A peg on a centrifuge's lid must work a switch below it and further out, through this part. Radii are from the rotor axis, heights from the bench.
- Input: a 3 mm peg at radius 47, its end at 211.5 when latched.
- Output: a 9 mm button at radius 104.3. Its top is at 112.2 free and must be at 109.7 latched. It pushes back with 2 N and allows 0.6 mm more.
- Above: a 45 degree cone where radius plus height is 263.8, with a groove 8.6 wide, up to 0.8 deep. From the lip out to radius 50 the underside is flat instead, at 214. The opening's lip, outer radius 44.5, starts at 206.
- A vertical post, 4.5 across, ends at radius 101.7, height 152.9.
- The wall beside the button is at radius 112.3.
- A rotor passes radius 56 at height 196, 101 at 141, and 105.2 from 132 down to 120. Stay 4 mm clear.
- Splashes occur. 20,000 a year.

Only about 7 mm lies between rotor and wall, so the link is a thin strip that follows the cover's cone and then drops along the wall. At 1.7 mm thick it leaves about 5 mm of air to the rotor. Acetal slides on the moulded post without grease. The strip is 8 mm wide and moulded lying on its side, with a side pin for the eye.

Peg and button are 57 mm apart in radius, so the push tends to tip the link. Two contacts hold it: a 4.9 mm eye on the post, and a nose that leans on the opening's lip. The lip's push is about as large as the peg's 2 N. Together they act along the 45 degree strip, which is therefore pressed lengthwise and hardly bent.

The foot ends at radius 106.2, which keeps it away from the rotor and still covers 2.6 mm of the button's edge. A gusset joins the eye to the strip.

CAD program (build123d, mm):

```python
"""Switch link. Drawn pressed, with x the radius and y the height. It leans on the cover's lip, and its eye slides on the post."""

from math import sqrt
from build123d import *

TOP_R, TOP_Z = 51, 217  # where the 45 degree cone meets the top
WALL = 3
DRAFT = 1
SEAM_Z = 147  # height of the seam between the cover and the housing under it; the strip turns down the wall just below
OPENING_R = 42
LINK_W = 8
LINK_T = 1.7
LINK_PLAY = 0.3
LINK_LIFT = 2.5
GROOVE = 1.1
GROOVE_END = 108
LINK_POST, LINK_BACK, LINK_TOE, LINK_EYE_Z, LINK_EYE_D = 101.7, 112, 106.2, 153.5, 4.9  # three radii, and its eye
SWITCH_Z = 106
BUTTON_H = 3.7
CEILING = TOP_R + TOP_Z - WALL * sqrt(2)  # radius plus height, inside the cone
GROOVE_LINE = [(CEILING - TOP_Z + WALL + GROOVE, TOP_Z - WALL), (GROOVE_END, CEILING - GROOVE_END)]

nose, foot, thick = OPENING_R + WALL - 0.2, SWITCH_Z + BUTTON_H, LINK_T * sqrt(2)
neck, knee = (Vector(r, z - LINK_LIFT) - (LINK_PLAY, 0) for r, z in GROOVE_LINE)
eye = LINK_POST - LINK_W / 2
with BuildPart() as link:
    with BuildSketch():
        Polygon(knee, neck, (nose, neck.Y), (nose, neck.Y - thick), neck - (0, thick), knee - (0, thick),
                (LINK_BACK - LINK_PLAY - LINK_T, SEAM_Z - 4), (LINK_BACK - LINK_T, foot + 6), (LINK_TOE, foot + 1), (LINK_TOE, foot),
                (LINK_BACK, foot), (LINK_BACK - LINK_PLAY, SEAM_Z - 3), align=None)
        Polygon((eye, LINK_EYE_Z), (knee.X - thick, LINK_EYE_Z), (eye, LINK_EYE_Z + knee.X - thick - eye), align=None)
    extrude(amount=LINK_W / 2, both=True, taper=DRAFT / 2)
    with Locations(Pos(LINK_POST, LINK_EYE_Z) * Rot(90, 0, 0)):
        Hole(LINK_EYE_D / 2, 15)

result = link.part
```
